A small camera looks out over the desk from a teaching robot. It needs a housing that fixes to an upright metal plate, which also closes its back.

Measure from the lens axis, and forward from the plate's face.
- Plate: 3 mm thick, 41.5 mm wide, reaching 21 mm above the axis and 24 mm below it to the deck. Clearance slots for screws of about 3 mm lie 16 mm left and right, level with the axis. A 14 mm hole on the axis, and more slots and small holes round it, stay open.
- Camera board: 25 × 24 mm, its front 25 mm forward, with 2.3 mm holes 10.5 mm to each side and 6.25 mm above and below the axis.
- Lens: 15 mm across, its tip 39 mm forward.
- Behind the board, a mini-HDMI socket faces up, 10 mm forward, its mouth 14.65 mm above the axis. Its own board, 11.6 mm wide, reaches as far above the axis and as far below. The plug's body is 14 × 8 mm.

The lens may be knocked sideways or vertically with 50 N. The technician must be able to change the camera. We build 1,000 robots a year, one camera each.

The plate closes the back but for its holes, so the case is a five-sided box, moulded in ABS and parted at its open back. At 39.5 × 34.5 mm it stays inside the plate's outline. It is 33 mm deep, so the lens stands 6 mm proud through a 15.6 mm hole.

Everything is fixed from behind. Four seats on the inside of the front carry the camera board, held by small tapping screws. Two bosses run the full depth beside the side walls and take 2.9 × 9.5 mm tapping screws through the plate. Undo those two and the camera comes out with its case.

A vertical knock on the lens tip tips the case about its edge: 50 × 39 / 17.25 = 113 N, or 57 N a screw. Over 4.2 mm of full thread that shears the plastic at about 1.5 MPa.

The plug enters through a 15 × 9 mm window in the top, which needs a slide. Walls are 2 mm, with inside radii of 1 mm under the front and 1.6 mm between the walls, against cracking.

The part in build123d (millimetres):

```python
"""Camera case. z = 0 at its open back, the lens toward +z."""

import math
from build123d import *

ON = (Align.CENTER, Align.CENTER, Align.MIN)
CUT = Mode.SUBTRACT
RAY_TO = 16
CORNER = 2
DRAFT = 1
CAMERA_SIZE = (39.5, 34.5, 33)
CAMERA_WALL = 2
LENS_D = 15
CAMERA_BOARD_AT = 25
CAMERA_JACK = 10
CAMERA_ROOT, CAMERA_ROOM_CORNER = CAMERA_WALL / 2, 1.6  # inside radii, under the front and between the walls
CAMERA_SCREWS = [(dx, dy) for dx in (-10.5, 10.5) for dy in (-6.25, 6.25)]
MINI_GRIP = (14, 8, 23)


def drafted(width, length, corner, start, height, at=(0, 0), draft=DRAFT):
    """A block that narrows away from z = start, as a mould wants it."""
    with BuildPart() as block:
        with BuildSketch(Plane.XY.offset(start)), Locations(at):
            RectangleRounded(width, length, corner) if corner else Rectangle(width, length)
        extrude(amount=abs(height), dir=(0, 0, math.copysign(1, height)), taper=draft)
    return block.part


def pillar(diameter, start, height):
    """A boss that narrows from its root at z = start."""
    with BuildPart() as part:
        with BuildSketch(Plane.XY.offset(start)):
            Circle(diameter / 2)
        extrude(amount=abs(height), dir=(0, 0, math.copysign(1, height)), taper=DRAFT)
    return part.part


def camera_room():
    width, height, depth = CAMERA_SIZE
    block = drafted(width - 2 * CAMERA_WALL, height - 2 * CAMERA_WALL, CAMERA_ROOM_CORNER, 0, depth - CAMERA_WALL)
    with BuildPart() as hollow:
        add(block)
        fillet(hollow.edges().group_by(Axis.Z)[-1], CAMERA_ROOT)
    return hollow.part


def camera_window():
    with BuildPart() as window:
        with BuildSketch(Plane.XZ.offset(-CAMERA_SIZE[1] / 2 - 1)), Locations((0, CAMERA_JACK)):
            RectangleRounded(MINI_GRIP[0] + 1, MINI_GRIP[1] + 1, 2.5)
        extrude(amount=CAMERA_WALL + 2)
    return window.part


width, height, depth = CAMERA_SIZE
ceiling = depth - CAMERA_WALL
block, hollow, window = drafted(width, height, CORNER + 0.5, 0, depth), camera_room(), camera_window()
boss, seat = drafted(5.4, 6.6, 2.4, ceiling, -ceiling, draft=DRAFT * 0.6), pillar(4.8, ceiling, CAMERA_BOARD_AT - ceiling)
with BuildPart() as part:
    add(block)
    fillet(part.edges().group_by(Axis.Z)[-1], 0.8)
    add([hollow, window], mode=CUT)
    with GridLocations(2 * RAY_TO - 0.4, 0, 2, 1):
        add(boss)
    with Locations(CAMERA_SCREWS):
        add(seat)
    with Locations([(x, y, CAMERA_BOARD_AT) for x, y in CAMERA_SCREWS]):
        Cone(1.9 / 2, 1.7 / 2, ceiling - CAMERA_BOARD_AT, align=ON, mode=CUT)
    with GridLocations(2 * RAY_TO, 0, 2, 1):
        Cone(2.4 / 2, 2 / 2, 20, align=ON, mode=CUT)
    with Locations((0, 0, ceiling)):
        Cylinder(LENS_D / 2 + 0.3, CAMERA_WALL, align=ON, mode=CUT)

result = part.part
```
